- This part joins a hub motor's fixed axle to two guide tubes, which slide on upright rods and let a robot's drive wheel move.
- Datum: the axle's centre line where it crosses the plane of the rods; x outboard, z up, y forward on the robot's right side and rearward on its left.
- Axle: 16 mm, along x, gripped from x -24 to +16. A flat on it faces down, 6.5 mm below centre. A clamp plate presses on the flat, with M5 screws at x -15 and +7, y ±13.
- Guide tubes: at y ±45, with 18 mm press shanks from z -6 up to a 20 mm shoulder at z 34. A 28 mm spring stands round each, at z 34.
- Anti-roll bar block: on the inboard face, with two M4 screws at z -2.5 and 18.5, at y -28 on the right wheel and +28 on the left.
- Room: y ±62, x up to 17.
- Load: 320 N at the tyre, 42 mm outboard; 12 N m about the axle.
- 1,200 a year.

Everything meets in one block, and the tubes' bores must be parallel, or the tubes bind on their rods. So I mill it to 40 × 118 × 40 mm from 6061 flat bar, which is light enough to ride with the wheel.

The underside is only 6 mm below the axle's centre, while the bore's radius is 8. The bore therefore breaks out in a slot, and the axle's flat stands 0.5 mm proud of the block. The clamp plate bears on the flat before it reaches the block, so its screws really grip. The blank is 5 mm taller at the underside, so the bore is reamed while 3 mm of metal still lies below it; facing the underside then opens it.

The top face takes the tubes' shoulders and the springs. M4 threads at both y -28 and +28 let one piece serve either side of the robot. It's tumbled and powder coated, with all three bores and the threads masked, as the coat would spoil their fits.

The part in FreeCAD (millimetres):

```python
"""Wheel carrier. Carries the guide tubes; the axle's bore breaks out below, where the clamp plate presses on its flat."""

import FreeCAD as App
import Part
from FreeCAD import Vector

PITCH = {3: 0.5, 4: 0.7, 5: 0.8, 6: 1.0}


def four(x, y, about=(0, 0)):
    return [(about[0] + i * x, about[1] + j * y) for i, j in ((1, 1), (-1, 1), (-1, -1), (1, -1))]


PLATE_Z = 86
WHEEL_D = 140
AXLE_Z = WHEEL_D / 2
AXLE_D = 16
GUIDE_Y = 45
BLOCK_X, BLOCK_L, BLOCK_Z = (-24, 16), 118, (-6, 34)  # wheel carrier, about the axle
TUBE_SEAT_D = 18
CLAMP_SCREWS = four(11, 13, (-4, 0))
CLAMP_THREAD = 13
ROLL_BLOCK = (32, 12, 16)
ROLL_SCREW_X = 10.5
ROLL_ARM_Y = -28


def tapped(size, depth, points, way):
    """Cutters for blind threads from the points along the way, drilled three pitches deeper."""
    core, deep = (size - PITCH[size]) / 2, depth + 3 * PITCH[size]
    cutters = []
    for point in points:
        thread = Part.makeCylinder(size / 2, depth + 1, point - way, way)
        drill = Part.makeCylinder(core, deep - depth, point + way * depth, way)
        tip = Part.makeCone(core, 0, 0.6 * core, point + way * deep, way)
        cutters.append(thread.multiFuse([drill, tip]))
    return cutters


GUIDES = [(0, GUIDE_Y), (0, -GUIDE_Y)]
ROLL_BAR_Z = PLATE_Z - ROLL_BLOCK[2] / 2
ROLL_THREAD, ROLL_THREADS = 6, [(BLOCK_X[0], ROLL_ARM_Y, ROLL_BAR_Z - AXLE_Z + s * ROLL_SCREW_X) for s in (1, -1)]

width, height = BLOCK_X[1] - BLOCK_X[0], BLOCK_Z[1] - BLOCK_Z[0]
part = Part.makeBox(width, BLOCK_L, height, Vector(BLOCK_X[0], -BLOCK_L / 2, BLOCK_Z[0]))
for x, y in GUIDES:
    part = part.cut(Part.makeCylinder(TUBE_SEAT_D / 2, height, Vector(x, y, BLOCK_Z[0])))
part = part.makeChamfer(0.3, [e for e in part.Edges if isinstance(e.Curve, Part.Circle)])
part = part.cut(Part.makeCylinder(AXLE_D / 2, width, Vector(BLOCK_X[0], 0, 0), Vector(1, 0, 0)))

clamp_points = [Vector(x, y, BLOCK_Z[0]) for x, y in CLAMP_SCREWS]
for cutter in tapped(5, CLAMP_THREAD, clamp_points, Vector(0, 0, 1)):
    part = part.cut(cutter)

# for the anti-roll bar; one pair serves on the left, one on the right
roll_points = [Vector(x, s * y, z) for x, y, z in ROLL_THREADS for s in (1, -1)]
for cutter in tapped(4, ROLL_THREAD, roll_points, Vector(1, 0, 0)):
    part = part.cut(cutter)

result = part
Part.show(result)
```
